In a one-stage 11:1 reducer, two of these plates work side by side, 2 mm apart, and turn a fast orbit into slow rotation. Each rides on a roller bearing, 55 mm outside and 13 mm wide, whose centre circles the reducer's axis at 3 mm radius and 1,430 rpm. Around that axis stand 12 fixed pins of 16 mm diameter, on a 150 mm circle, let into the wall of a 147 mm bore. The slow shaft takes the rotation from eight 17.8 mm sleeves on a 90 mm circle. Each plate passes 75 N·m, in oil, with rolling and sliding contact at pins and sleeves. The reducer's makers need 600 a year.

For 11:1 against 12 pins the edge needs 11 lobes. Their profile is the path of a pin's centre as the plate sees it, set in by the pin's 8 mm radius and 0.12 mm of play. The play takes up growth in hardening, since the profile is afterwards only polished.

Line contact under load calls for 100Cr6 at 60 HRC. The plate is turned and milled, hardened, then ground on bore and faces. The lobes' hollows have a radius of about 12 mm at the bottom, wide enough for a stout cutter.

Eight 24 mm holes take the sleeves: 17.8 mm, plus twice the 3 mm orbit, plus 0.2 mm of clearance. They leave 5.5 mm of metal to the bearing's bore and nearly 7 mm to the hollows. The most heavily loaded sleeve sees about 4 × 75 / (8 × 0.045) = 830 N. The plate is 13 mm thick, as wide as its bearing.

The part in FreeCAD (millimetres):

```python
"""Disc."""

from math import cos, hypot, pi, sin
import FreeCAD as App
import Part
from FreeCAD import Vector

PINS, PIN_D, PIN_PCD, THROW, LOBE_PLAY = 12, 16, 150, 3, 0.12  # the lobes grow up to 0.07 in the quench, and are polished, not ground
DISC_T = 13
DISC_BORE = 55
DRIVERS = 8
DRIVER_PCD = 90
DRIVER_HOLE = 18 + 2 * THROW
N7 = 0.02


def lobe_point(turn, inset):
    """The path of a ring pin's centre as a disc sees it, set in by inset; turn in radians."""
    r = PIN_PCD / 2
    nx, ny = r * cos(turn) - THROW * PINS * cos(PINS * turn), r * sin(turn) - THROW * PINS * sin(PINS * turn)
    k = inset / hypot(nx, ny)
    return Vector(r * cos(turn) - THROW * cos(PINS * turn) - k * nx, r * sin(turn) - THROW * sin(PINS * turn) - k * ny, 0)


steps = 20 * (PINS - 1)
lobes = Part.BSplineCurve()
lobes.interpolate(
    Points=[lobe_point(2 * pi * k / steps, PIN_D / 2 + LOBE_PLAY) for k in range(steps)],
    PeriodicFlag=True,
)
disc = Part.Face(Part.Wire(lobes.toShape())).extrude(Vector(0, 0, DISC_T))

holes = [Part.makeCylinder((DISC_BORE - N7) / 2, DISC_T)]
for i in range(DRIVERS):
    turn = 2 * pi * i / DRIVERS
    centre = Vector(DRIVER_PCD / 2 * cos(turn), DRIVER_PCD / 2 * sin(turn), 0)
    holes.append(Part.makeCylinder(DRIVER_HOLE / 2, DISC_T, centre))
disc = disc.cut(holes)

result = disc
Part.show(result)
```
